Under a band saw's table a set of bearings steadies the blade. Design the body that carries them on the iron frame.

All places from the blade's middle at the side rollers' axes; x right, y back, z up.

- Frame: machined deck at z = -45, ending at x = 0.7. M6 threads at x = -22, y = 70 and 88. Two 6 mm dowels at x = -7, y = 63 and 90 stand 7 mm proud.
- Roller yoke: its shank, x = -10 to 1 and z = -6 to 6, slides along y; its body comes back to y = 28.
- Thrust shaft: 11.94 mm round, along y at x = -12, z = -28.
- Each is locked by an M6 thumb screw. An iron beam at x = -37 leaves no room for a hand on the left.
- M8 adjusting studs point back at x = 7.5, z = 0 and x = 0, z = -25.
- Sheet guard: M5 screws on the right, y = 38 and 50, z = -16.

Allow 107 N on the rollers, either way sideways. 3,000 a year.

This is a block on a foot. The block, 23 mm deep along the blade's width, guides the yoke and the thrust shaft; the foot, about 40 x 65 mm, runs back from it so that bolts and dowels stand behind the bearings.

Cast in one piece, the two need no joint that could shift the guide. A356 in a gravity die gives the outline. The sole is milled first and then locates the holder for drilling, so every bore is true to the deck. The yoke's way is broached to 0.05 mm of play a side.

A sideways push of 107 N acts 45 mm above the deck. Toward the left it tips the holder about the foot's edge, 9 mm from the bolts: 107 x 45 / 9 = 535 N, shared by two M6 bolts. The foot is about 9 mm thick, spot-faced to 7 mm under their heads. Dowel holes of 6.03 mm bring the holder back to its place after removal.

Both thumb screws enter from the right, where a hand can reach them.

The part in CadQuery (millimetres):

```python
"""Lower guide holder. Stands on the lower frame's deck"""

import math
import cadquery as cq

DRAFT = 1
CHILL_STOCK = 2
PITCH = {4: 0.7, 5: 0.8, 6: 1, 8: 1.25, 10: 1.5, 12: 1.75, 16: 2}
TAP_DRILL = {4: 3.3, 5: 4.2, 6: 5, 8: 6.8, 10: 8.5, 16: 14}
LOWER_Z = 846
DECK = 157
DECK_DOWEL_SLIP = 6.03
LOWER_GUIDE_Z = 1048
SHANK_XS = (-10, 1)
SHANK_HALF = 6
THRUST_X = -12
THRUST_RISE = 28
THRUST_SHAFT_D = 12
HOLDER_FRONT, HOLDER_BACK, HOLDER_SIDE, HOLDER_EDGE = 33, 56, 8, 1
THUMB_Y, THRUST_THUMB_Y = 39, 39  # the thrust bearing lies below the rollers
YOKE_STUD_X = 7.5
THRUST_STUD_RISE = 25
STUD_END = 87
THUMB_BOSS_X = 14
THUMB_BOSS_HALF = 7.5
SHANK_BOSS_X = -13.5
SHANK_BOSS_HALF = 11
THRUST_BOSS_R = 11
HOLDER_PARTING = HOLDER_BACK - HOLDER_EDGE - 0.5
ADJUSTING_STUD_L = 40
STUD_FLOOR = STUD_END - ADJUSTING_STUD_L - 2  # the studs are set with thread locker
SHANK_WAY = (SHANK_XS[0] - 0.05, SHANK_XS[1] + 0.05, -SHANK_HALF - 0.05, SHANK_HALF + 0.05)
DECK_BELOW_GUIDE, HOLDER_FOOT, HOLDER_SPOT_D = LOWER_Z + DECK - LOWER_GUIDE_Z, (-31, HOLDER_SIDE + 1, HOLDER_FRONT - 1, 97), 14
LOWER_GUARD_YS, LOWER_GUARD_Z, LOWER_GUARD_THREAD = (38, 50), -16, 10.5
LOWER_HOLDER_BOLTS, LOWER_HOLDER_FOOT = ((-22, 70), (-22, 88)), 7
LOWER_HOLDER_DOWELS = ((-7, 63), (-7, 90))

SLOPE = math.tan(math.radians(DRAFT))


def outline(*corners):
    """A sketch through corners (u, v, radius)."""
    points = [corner[:2] for corner in corners]
    sketch = cq.Sketch().polygon(points + points[:1])
    for u, v, radius in corners:
        sketch = sketch.reset().vertices(cq.selectors.NearestToPointSelector((u, v, 0))).fillet(radius)
    return sketch.reset()


def parted(sketch, front, back):
    """Extrudes a sketch from the parting of a mould; it narrows toward each end."""
    parting = cq.Workplane("XZ", origin=(0, HOLDER_PARTING, 0))
    return (
        parting.placeSketch(sketch).extrude(HOLDER_PARTING - front, taper=DRAFT)
        .union(parting.placeSketch(sketch).extrude(HOLDER_PARTING - back, taper=DRAFT))
    )


def block(x0, x1, y0, y1, z0, z1):
    return cq.Workplane("XY", origin=(x0, y0, z0)).box(x1 - x0, y1 - y0, z1 - z0, centered=False)


def holder_side(y):
    return HOLDER_SIDE - (HOLDER_PARTING - y) * SLOPE


def lower_holder_casting():
    """Parted near the back of its block"""
    left, right, *ends = HOLDER_FOOT
    bottom = DECK_BELOW_GUIDE - CHILL_STOCK
    foot = DECK_BELOW_GUIDE + LOWER_HOLDER_FOOT + CHILL_STOCK
    flank = THRUST_X - THRUST_BOSS_R
    base = parted(outline((left, bottom, 2), (right, bottom, 2), (right, foot, 2), (left, foot, 2)), *ends)
    guide = parted(
        outline(
            (flank, foot - 6, 2),
            (HOLDER_SIDE, foot - 6, 2),
            (HOLDER_SIDE, -THUMB_BOSS_HALF, 1),
            (THUMB_BOSS_X, -THUMB_BOSS_HALF, 2),
            (THUMB_BOSS_X, THUMB_BOSS_HALF, 2),
            (HOLDER_SIDE, THUMB_BOSS_HALF, 1),
            (HOLDER_SIDE, SHANK_BOSS_HALF, 2),
            (SHANK_BOSS_X, SHANK_BOSS_HALF, 2),
            (SHANK_BOSS_X, -SHANK_BOSS_HALF, 1.5),
            (flank, -SHANK_BOSS_HALF, 7.5),
        ),
        HOLDER_FRONT,
        HOLDER_BACK,
    )
    guide = guide.faces("|Y").edges().fillet(HOLDER_EDGE)
    return base.union(guide)


holder = lower_holder_casting()

# guide bores
back = cq.Workplane("XZ", origin=(0, HOLDER_BACK, 0))
stud_floor = cq.Workplane("XZ", origin=(0, STUD_FLOOR, 0))
studs = [(YOKE_STUD_X, 0), (0, -THRUST_STUD_RISE)]
holder = (
    holder
    .cut(block(*SHANK_WAY[:2], HOLDER_FRONT, HOLDER_BACK, *SHANK_WAY[2:]))
    .cut(back.center(THRUST_X, -THRUST_RISE).circle(THRUST_SHAFT_D / 2).extrude(HOLDER_BACK - HOLDER_FRONT))
    .cut(back.pushPoints(studs).circle(8 / 2).extrude(HOLDER_BACK - STUD_FLOOR))
    .cut(stud_floor.pushPoints(studs).circle(TAP_DRILL[8] / 2).extrude(2 * PITCH[8]))
    .cut(cq.Workplane("YZ", origin=(0, THUMB_Y, 0)).circle(6 / 2).extrude(THUMB_BOSS_X))
    .cut(cq.Workplane("YZ", origin=(THRUST_X, THRUST_THUMB_Y, -THRUST_RISE)).circle(6 / 2).extrude(2 * THRUST_BOSS_R))
)

# foot
top = DECK_BELOW_GUIDE + LOWER_HOLDER_FOOT
deck = cq.Workplane("XY", origin=(0, 0, DECK_BELOW_GUIDE))
spots = cq.Workplane("XY", origin=(0, 0, top))
holder = (
    holder
    .cut(block(*HOLDER_FOOT, DECK_BELOW_GUIDE - CHILL_STOCK, DECK_BELOW_GUIDE))
    .cut(spots.pushPoints(LOWER_HOLDER_BOLTS).circle(HOLDER_SPOT_D / 2).extrude(CHILL_STOCK))
    .cut(deck.pushPoints(LOWER_HOLDER_BOLTS).circle(6.6 / 2).extrude(LOWER_HOLDER_FOOT))
    .cut(deck.pushPoints(LOWER_HOLDER_DOWELS).circle(DECK_DOWEL_SLIP / 2).extrude(LOWER_HOLDER_FOOT + CHILL_STOCK))
)

# guard threads, square to the drafted side
outward = (math.cos(math.radians(DRAFT)), -math.sin(math.radians(DRAFT)), 0)
for y in LOWER_GUARD_YS:
    seat = cq.Workplane(cq.Plane(origin=(holder_side(y), y, LOWER_GUARD_Z), xDir=(0, 0, -1), normal=outward))
    holder = (
        holder
        .cut(seat.circle(2.5).extrude(-LOWER_GUARD_THREAD))
        .cut(seat.circle(TAP_DRILL[5] / 2).extrude(-(LOWER_GUARD_THREAD + 2 * PITCH[5])))
    )

result = holder
```
